The upright web of a lifting column, 60 a year. Datum: the column's front inner corner on its foot, x to the rear, z up.

The web stands between a front panel at x = 15 and a rear wall at x = 617, and from the foot to the cap at z = 1,435. Two steel tubes, 100 mm wide, are welded to its outer face at x = 65 and 335. Between them a pad, 150 mm wide and at z = 1,303 to 1,393, hangs the main lift screw on the web with 19 kN, 80 mm out from its outer face. A second pad, as wide and at z = 125 to 225, holds the screw's lower housing.

Two bars for the rails of a small arm, 30 mm wide, are welded to the inner face at x = 180 and 535, from z = 548 to 1,128. On the same face sits the arm's small screw drive at x = 470. Its housing, 70 mm wide and at z = 473 to 557, needs a true seat 2 mm below the surface and four M6 screws, 27 mm to each side at z = 497 and 533. Its motor, 60 mm square, hangs below down to z = 338 and stands 1.5 mm into the web's face. Its cable must reach the outer side, where the motor drivers, a fuse block and a circuit board are mounted. Two thin cables from the small arm cross to that side at x = 450 and 458, z = 1,300.

A 10 mm S355 plate, laser-cut to the full 602 x 1,435 mm, ties tubes, foot and rear wall into one welded frame. The lift screw's upper pad passes its load to the tubes along two edges 90 mm high: 19,000 / (2 x 90 x 10) = 11 N/mm² in shear. The screw's 80 mm offset also bends the narrow strips beside the pad, which is to be tested with overload. The plate also gives the electronics' M4 and M3 screws a good thread.

Only the small drive's seat needs machining. I mill a pocket 84 x 124 mm and 2 mm deep, which is quicker than facing the whole plate. Four M6 threads lie in it.

Below, a window 160 x 135 mm makes room for the motor's side and lets its cable through. Three more windows, with 30 mm corner radii, are cut with the outline. They lie clear of the pads, the rail bars and the threads for the electronics. The top one lets the small arm's cables through.

CAD program (build123d, mm):

```python
"""Far spine: the column's upright web. x and z count from the column's datum; y = 0 is the plate's middle plane, 55 outward from the datum, and +y points to the outer face."""

from build123d import *

def both(size, middle=0):
    return (middle - size, middle + size)


def grid(xs, ys):
    return [(x, y) for x in xs for y in ys]


UNITS = {
    "Power driver": (110, 150, 55), "Servo driver": (75, 120, 35), "Vehicle controller": (130, 180, 55), "Safety controller": (90, 110, 100),
    "Converter": (98, 160, 40), "Distribution block": (110, 150, 50), "Contactor": (60, 60, 75), "Main fuse": (35, 90, 35), "Branch fuses": (50, 90, 35),
    "Precharge": (50, 90, 35), "Control terminals": (50, 150, 40), "Column fuses": (70, 110, 50),
    "Floor camera": (44, 70, 60), "Buzzer": (40, 40, 30), "Depth camera": (30, 120, 26), "Status screen": (56, 190, 20), "Radio": (50, 90, 24), "Inclinometer": (44, 60, 26),
}
EAR = 8
BOARD_HOLES = grid(both(45), both(35))
KIT_SEAT = -30.5
KIT_HOLES = grid(both(27), (24, 60))
FACING = 2
COL_W = 620
COL_H = 1435
FACE_X = 15
SPINE_Y, SPINE_T = 50, 10
COLUMN_UNITS = [("Power driver", 470, 760), ("Servo driver", 450, 960), ("Servo driver", 570, 960), ("Column fuses", 555, 560)]
COLUMN_BOARD_AT = (465, 1160)
REAR_T = 3
UPPER_Z = 638
UPPER_KIT_AT, UPPER_RECESS = (470, SPINE_Y + FACING + KIT_SEAT, -165), (84, 124, 45)  # its seat in the spine: wide, high, middle above the motor's face


def ear_holes(unit, x=0, y=0):
    return grid((x,), both(UNITS[unit][1] / 2 + EAR, y))


def moved(points, x, y):
    return [(a + x, b + y) for a, b in points]


CUT = Mode.SUBTRACT


def span(x0, x1, y0, y1, r=0, mode=Mode.ADD):
    with Locations(((x0 + x1) / 2, (y0 + y1) / 2)):
        if r:
            RectangleRounded(abs(x1 - x0), abs(y1 - y0), r, mode=mode)
        else:
            Rectangle(abs(x1 - x0), abs(y1 - y0), mode=mode)


def circles(points, d, mode=CUT):
    with Locations(*points):
        Circle(d / 2, mode=mode)


def handed(part, near):
    """The piece of the far side, or its mirror image for the near side."""
    if not near:
        return part
    with BuildPart() as twin:
        mirror(part, about=Plane.XZ)
    return twin.part


near = False

(wide, high, middle), (x, _, z) = UPPER_RECESS, UPPER_KIT_AT
with BuildPart() as part:
    with BuildSketch(Plane.XZ):
        span(FACE_X, COL_W - REAR_T, 0, COL_H)
        span(130, 270, 340, 520, 30, CUT)
        span(405, 585, 90, 290, 30, CUT)
        span(405, 585, 1240, 1390, 30, CUT)
        span(425, 585, UPPER_Z + z - 140, UPPER_Z + z - 5, 10, CUT)  # the small drive's motor stands in here
        circles(moved(KIT_HOLES, x, UPPER_Z + z), 6)
        circles([p for unit, x, z in COLUMN_UNITS for p in ear_holes(unit, x, z)], 4)
        circles(moved(BOARD_HOLES, *COLUMN_BOARD_AT), 3)
    extrude(amount=SPINE_T / 2, both=True)
    with BuildSketch(Plane.XZ.offset(SPINE_T / 2)):
        span(*both(wide / 2, x), *both(high / 2, UPPER_Z + z + middle), 10)
    extrude(amount=-FACING, mode=CUT)

result = handed(part.part, near)
```
